Parallel links let the brush deck and the squeegee of a floor scrubber rise and fall without tilting. All six in a machine should be the same part, so 600 are needed a year.

- Pivots: two 10 mm pins, 150 mm apart.
- Each eye takes a pressed plastic bush: 12 mm outside, 7 long including a flange 18 across and 1 thick. The flange runs against the neighbouring plate.
- Between that plate and the clip on the pin there are 7.5 mm.
- A parallel rod with eyes of 22 mm runs 45 mm above.
- Worst load: a snagged squeegee pulls or pushes one link with 1.5 kN along its length.
- Links that work together must match in length, or the linkage binds.
- Dirty water and detergent, daily.

The bush decides the thickness. Its body is 6 mm long under the flange, so a 6 mm plate supports all of it, and link and flange together leave 0.5 mm of play before the clip.

The outline is a plain slot shape, 24 mm wide with round ends. That leaves 6 mm of metal round each 12 mm eye, and 1,500 / (12 × 6) = 21 MPa across the eye. In compression a 6 mm bar this short buckles at about 24 kN by Johnson's formula, 16 times the load; Euler's 37 kN doesn't count, as 304 yields at 205 MPa, before that is reached. It also stays well clear of the rod above.

I use 304 stainless without a coating, since paint would wear at the joints and dirty water would get under it. The blanks are laser-cut. Both eyes are then reamed in one jig, which makes every link the same length and gives the bushes a true seat.

CAD program (FreeCAD, mm):

```python
"""Link."""

import FreeCAD as App
import Part
from FreeCAD import Vector

LINK_L, LINK_W, LINK_T = 150, 24, 6
BUSH_D = 12


def drill(shape, places, depth=40):
    """Holes along the z axis of each place, depth / 2 to both sides."""
    for place in places:
        hole = Part.makeCylinder(BUSH_D / 2, depth, place - Vector(0, 0, depth / 2))
        shape = shape.cut(hole)
    return shape


def make_link():
    r = LINK_W / 2
    slot = Part.Wire([
        Part.LineSegment(Vector(0, -r, 0), Vector(LINK_L, -r, 0)).toShape(),
        Part.Arc(Vector(LINK_L, -r, 0), Vector(LINK_L + r, 0, 0), Vector(LINK_L, r, 0)).toShape(),
        Part.LineSegment(Vector(LINK_L, r, 0), Vector(0, r, 0)).toShape(),
        Part.Arc(Vector(0, r, 0), Vector(-r, 0, 0), Vector(0, -r, 0)).toShape(),
    ])
    link = Part.Face(slot).extrude(Vector(0, 0, LINK_T))
    return drill(link, [Vector(0, 0, 0), Vector(LINK_L, 0, 0)])


result = make_link()
Part.show(result)
```
